- Covers the feed motor on a surgical robot's drive unit, while a larger moving cover slides over it.
- Datum: the back of an aluminium base plate, 68 mm wide and 18 mm thick; lengths run from the arm's elbow axis.
- Inside: a motor of 32 mm diameter, axis at height 38, from 67 to 184 mm; behind it a gear block 32 mm wide and 55.2 mm high, reaching 217 mm. The block's end may stay open, as the moving cover hides it.
- The moving cover is 73.4 mm wide and 58.5 mm high inside. Below a height of 3.6 mm it closes in to 0.3 mm from the plate's edges, and its lips hook behind the plate, up to 31.5 mm from the middle.
- M3 screws come through the plate from behind, 28.5 mm either side of the middle, at 65 and 186 mm. Their button heads, 5.7 mm across, stand on the plate's back.
- A glued sliding pad, 26 mm across and 1 mm thick, sits on the front face at 184 mm.
- A nose bracket on the plate ends at 57.5 mm.
- Wiped with disinfectant. 20 yearly.

Between the gear block at 55.2 mm and the moving cover at 58.5 mm there are only 3.3 mm. The front wall is 2 mm thick with its outside at 58 mm, which leaves 0.8 mm inside and 0.5 mm outside. The pad lies in a recess 0.8 mm deep and stands 0.2 mm proud, so it touches before the cover does.

The shell is printed in PA12: at this volume a mould makes no sense, and bosses and recess come in the same build. Straight from the printer it is rough and porous and holds dirt against the wipe, so it is vapour-smoothed, which closes the surface, before inserts and pad go in. It is 72.4 mm wide, 0.5 mm clear of the moving cover on each side, and 154 mm long, with a closed wall toward the nose and an open end at the gear block.

The sides reach down past the plate's front face with 0.2 mm clearance and hide the joint. Four bosses grow out of the side walls and take heat-set M3 inserts, so no screw shows in front.

The screw heads reach 31.35 mm from the middle, 0.15 mm short of the moving cover's lips, and the lips can shift sideways by 0.3 mm and catch on them. The plate fixes the place of the screws, so the cure lies in the lips: the moving cover's designer is asked to end them 32 mm from the middle before the covers are made. That leaves 0.65 mm, or 0.35 mm with the lips shifted, and they still hook 2 mm behind the plate. This cover stays the same.

CAD program (CadQuery, mm):

```python
"""Low cover, printed in PA12 and vapour-smoothed before inserts and pad go in."""

import cadquery as cq

INSERT_D = 4
SPINE_T = 18
LOW_COVER = (58, 212, 72.4, 58, 2, 5)
LOW_COVER_HOLES = [(x, y) for x in (-28.5, 28.5) for y in (65, 186)]
GLIDE_D = 26
GLIDE_SINK = 0.8
GLIDE_Y = (184, 318)


def cover_block(y, length, width, face, radius, z0):
    return (
        cq.Workplane("XY", origin=(0, y, z0))
        .box(width, length, face - z0, centered=(True, False, False))
        .edges("|Y and >Z")
        .fillet(radius)
    )


y0, y1, width, face, wall, radius = LOW_COVER
cover = (
    cover_block(y0, y1 - y0, width, face, radius, 4)
    .cut(cover_block(y0 + wall, y1 - y0, width - 2 * wall, face - wall, radius - wall, 0))
    .cut(cq.Workplane("XY").box(width - 2 * wall, y1, SPINE_T + 0.2, centered=(True, False, False)))
)

for x, y in LOW_COVER_HOLES:
    boss = (
        cq.Workplane("XY", origin=(x - 4 - 3 * (x < 0), y, SPINE_T))
        .box(11, 8, 12, centered=(False, True, False))
        .edges("|Z")
        .fillet(1)
    )
    cover = cover.union(boss)

inserts = (
    cq.Workplane("XY", origin=(0, 0, SPINE_T))
    .pushPoints(LOW_COVER_HOLES)
    .circle(INSERT_D / 2)
    .extrude(9)
)
glide = (
    cq.Workplane("XY", origin=(0, GLIDE_Y[0], face))
    .circle((GLIDE_D + 0.3) / 2)
    .extrude(-GLIDE_SINK)
)

result = cover.cut(inserts).cut(glide)
```
